A sliding nut opens and shuts the two jaws of a robot's gripper. The lever between nut and jaw is yours; each jaw has one on either side, so we need 120 a year.

Three 6 mm hardened pins meet it. Origin at the first:
- (0, 0): fixed pivot in the gripper's frame; the lever turns on it.
- (85, 0): the jaw's pin.
- (-7.8, -20.6): the nut's pin, which runs in a slot of the nut.

The last two must not turn or creep in the lever. It swings about 50°.

At its strongest the nut pushes each lever with 400 N, at times square to the line from pivot to pin. Between the jaw's side and the frame there is 5.4 mm. Grit and rain get in, and mass at the arm's end costs lifting power.

The pins' places are set, so what remains is a light, stiff web round three eyes. I mill it 5 mm thick from 7075-T6 plate, which leaves 0.4 mm of side play in the gap, and anodise it against wear.

The pivot's eye is 15 mm wide, as the bending is greatest there: 400 N × 22 mm = 8.8 N·m. Across its bore the section modulus is about 175 mm³, so the stress is 50 MPa. The jaw's eye is 13 mm and the nut's 12 mm wide. A 5 mm fillet eases the inner corner between the two arms.

The pivot's hole is 6.05 mm, so the lever turns freely. The other two are 5.98 mm and grip their pins. All three are reamed in one set-up, because both levers of a jaw must match or the pins bind.

The model, in build123d:

```python
"""Crank."""

from math import asin, atan2, cos, degrees, hypot, radians, sin
from types import SimpleNamespace as Sizes
from build123d import *

DOWN = (0, 0, -1)


def polar(radius, angles):
    return [(radius * cos(radians(a)), radius * sin(radians(a))) for a in angles]


def grid(xs, ys):
    return [(x, y) for x in xs for y in ys]


TIGHT = 0.02  # by which the seats of pressed rings, keys and pins are small: N7, P9
GRIP = Sizes(base=(175, 185), base_half=34, crank_at=(215, 36), link_at=(258, 15), link=85, open=46, arm=22, pin=6, eye=6.5, jaw_half=20, crank=5, plate=3, play=0.2,
             finger=131, pad=(20, 2), toe=0.8, overtravel=1.5, keyway=7.3, inner_link=10, nut=(14, 20), screw=10, nose=(231.5, 266, 22), base_screws=grid((180,), (-28, 28)), nose_screws=grid((241,), (-16, 16)))
GRIP_SHUT = degrees(asin((GRIP.eye + GRIP.pad[1] - GRIP.link_at[1]) / GRIP.link))
GRIP_SWING = (GRIP.open - GRIP_SHUT) / 2
CRANK_PIN = polar(GRIP.arm, [-90 - GRIP_SHUT - GRIP_SWING])[0]


def level(points, z):
    return [(x, y, z) for x, y in points]


def tangent_path(circles):
    """Lines and arcs that run counterclockwise round circles (x, y, r); a negative r is passed on its other side, r = 0 is a corner."""
    runs = []
    for (x0, y0, r0), (x1, y1, r1) in zip(circles, circles[1:] + circles[:1]):
        way = atan2(y1 - y0, x1 - x0) + asin((r0 - r1) / hypot(x1 - x0, y1 - y0))
        out = Vector(sin(way), -cos(way))
        runs.append((Vector(x0, y0) + out * r0, Vector(x1, y1) + out * r1))
    edges = []
    for (start, end), (following, _) in zip(runs, runs[1:] + runs[:1]):
        edges.append(Edge.make_line(start, end))
        if (following - end).length > 1e-6:
            edges.append(Edge.make_tangent_arc(end, end - start, following))
    return edges


def round_circles(*circles):
    return Face(Wire(tangent_path(list(circles))))


def pad(sketch, start, end, plane=Plane.XY, mode=Mode.ADD):
    """Extrudes a sketch from one level of a plane to another."""
    extrude(plane.offset(start) * sketch, amount=end - start, dir=plane.z_dir, mode=mode)


def half_section(points):
    return Face(Wire.make_polygon([(r, 0, z) for r, z in points]))


def holes(points, into, d, depth, kind="drill", through=True, sink=0.0, pitch=0.0, pointed=False):
    """Holes of one size: drilled, tapped (drawn at the thread's major diameter), a "fit" that is reamed or bored, or a "flat" recess."""
    r, mouth = d / 2, max(sink - d, 0) / 2
    section = [(0, 0), (r + mouth, 0), (r, -mouth), (r, -depth)] if mouth else [(0, 0), (r, 0), (r, -depth)]
    if through or kind in ("fit", "flat") and not pointed:
        section += [(0, -depth)]
    elif kind == "tap":
        core, bottom = (d - pitch) / 2, -depth - 2 * pitch
        section += [(core, -depth), (core, bottom), (0, bottom - 0.6 * core)]
    else:
        section += [(0, -depth - 0.6 * r)]
    cutter = Solid.revolve(half_section(section), 360, Axis.Z)
    add([Plane(p, z_dir=-Vector(into)) * cutter for p in points], mode=Mode.SUBTRACT)


def pin_holes(points, top, depth, play=-TIGHT):
    holes(level(points, top), DOWN, GRIP.pin + play, depth, "fit")


eye, (u, w) = GRIP.eye, CRANK_PIN
with BuildPart() as crank:
    pad(round_circles((0, 0, eye + 1), (u, w, eye - 0.5), (10.5, -13, -5), (GRIP.link, 0, eye)), 0, GRIP.crank)
    pin_holes([(0, 0)], GRIP.crank, GRIP.crank, 0.05)
    pin_holes([CRANK_PIN, (GRIP.link, 0)], GRIP.crank, GRIP.crank)

result = crank.part
```
